Needle cages run on the eccentrics of a reducer's crankshafts. Nothing on the shaft stops them from wandering endways, so a part is needed between each eccentric and the tapered bearing next to it.

Datum: the shaft's axis and the eccentric's end face.

- Journal: 15.01 mm, with a 14.4 mm relief beside the eccentric.
- Bearing cone on the other side: its rib is 24.8 mm across; its face lies 1 mm from the eccentric.
- Needle cage: 25.4 mm inside, 30.6 outside, centred 1.25 mm off the shaft's axis; it rubs lightly on the part.
- Housing bore around it: 34.97 mm, standing still while the shaft turns at 600 rpm.
- Clamped by a light bearing preload, and by about 6 kN in an emergency stop. Greased.
- 48,000 a year.

The cage sits off centre. On its far side it starts at 12.7 + 1.25 = 13.95 mm from the shaft's axis, and the cone's rib ends at 12.4. The bearing alone would hold the cage on one side only, so a flat washer has to reach further out.

At 30 mm across, the washer overlaps the cage by at least 1 mm all round and keeps 2.5 mm from the still housing. Its 15.1 bore slides over the journal by hand.

The thickness is 1 mm, the gap that the shaft and bearing leave. It is part of the bearings' stack, so both faces are ground. Hard spring-steel strip is blanked and needs no heat treatment afterwards, and it stands up to the rubbing cage. Tumbling takes off the burr.

The model, in FreeCAD:

```python
"""Crank washer."""

import FreeCAD as App
import Part
from FreeCAD import Vector

WASHER_T, WASHER_OD, WASHER_BORE = 1, 30, 15.1
od = WASHER_OD
bore = WASHER_BORE
thickness = WASHER_T

ring = Part.makeCylinder(od / 2, thickness).cut(Part.makeCylinder(bore / 2, thickness))

result = ring
Part.show(result)
```
